Two of these per hair straightener touch the hair and spread the heat: 400,000 a year. Depths in mm from the hair face; widths about the centre line.
- Hair face for a lock 60 wide; nothing may snag.
- Works at up to 230 °C, and near 246 °C after a control fault.
- A heater 60 × 8 × 3.2 lies against the back, followed by a 0.5 shim and a spring strip that needs 1.4 of room. The strip is 8 wide, enters from one end, and pushes back with 28 N.
- One plate of each pair also has two sensors, Ø3 × 12, against its back, one each side of the heater. A silicone pad 3 wide, backed by the carrier, presses on each.
- A carrier holds the plate by four barbs, 2.45 deep, whose tips stand 9.35 from the centre line. The carrier's side walls are 10.05 from it.
- A squeeze presses the face with 85 N.

Heat must spread evenly and every feature can run the full length, so one aluminium extrusion does the whole job. The 6063-T6 bar is sawn to 72 mm, tumbled, polished and anodised gold.

The face is 23 mm wide and 1.4 mm thick, with 0.8 mm radii on its long edges so that hair slides over them. Behind it, a channel 8.4 mm wide takes heater, shim and strip from the end. Its lips leave a 6 mm mouth and hold the strip's 28 N.

Outside the channel stand two legs. The groove between leg and channel is 3.1 mm wide, which keeps a 3 mm sensor in line, while its pad holds it on the plate's back. Each leg has a hook 0.6 mm deep, 2.6 mm below the face, for the barbs; its lower side slopes so that they ride over it. Walls are 1 mm, and the section is open enough for a simple die.

The part in CadQuery (millimetres):

```python
"""Plate, with its hair face up at z = 2.2: a depth d from that face lies at z = 2.2 - d. x runs along the plate from its middle."""

import cadquery as cq

PLAY = 0.1
GAP = 4.4
PLATE_L = 72
PLATE_T = 1.4
PLATE_R = 0.8
PLATE_W, WEB, LEG_END, HOOK, HOOK_TOP = 23, 1, -3.5, 0.6, -0.4
HEATER = (60, 8, 3.2)  # stock PTC element
CHANNEL_W, CHANNEL_MOUTH, CLAMP_ROOM, SHIM_T = 8.4, 6, 1.4, 0.5
SENSOR_D = 3
PLATE_TOP = GAP / 2
PLATE_BACK = PLATE_TOP - PLATE_T
LIPS_TOP = PLATE_BACK - HEATER[2] - SHIM_T - CLAMP_ROOM
SENSOR_Y = CHANNEL_W / 2 + WEB + (SENSOR_D + PLAY) / 2
LEG_Y = SENSOR_Y + (SENSOR_D + PLAY) / 2 + WEB


def plate_section():
    """Face, a lipped channel for the heater, and two hooked legs; between leg and channel is a groove for fuse or thermistor."""
    edge, wall, mouth = PLATE_W / 2, CHANNEL_W / 2, CHANNEL_MOUTH / 2
    half = [(edge, PLATE_TOP), (edge, PLATE_BACK), (LEG_Y, PLATE_BACK), (LEG_Y, HOOK_TOP), (LEG_Y + HOOK, HOOK_TOP), (LEG_Y + HOOK, HOOK_TOP - WEB),
            (LEG_Y, LEG_END), (LEG_Y - WEB, LEG_END), (LEG_Y - WEB, PLATE_BACK), (wall + WEB, PLATE_BACK), (wall + WEB, LIPS_TOP - WEB),
            (mouth, LIPS_TOP - WEB), (mouth, LIPS_TOP), (wall, LIPS_TOP), (wall, PLATE_BACK)]
    return cq.Workplane("YZ", origin=(-PLATE_L / 2, 0, 0)).polyline([(-y, z) for y, z in half] + half[::-1]).close()


plate = (
    plate_section()
    .extrude(PLATE_L)
    .edges("|X and (not >Z)")
    .fillet(2 * PLAY)
    .edges("|X and >Z")
    .fillet(PLATE_R)
)

result = plate
```
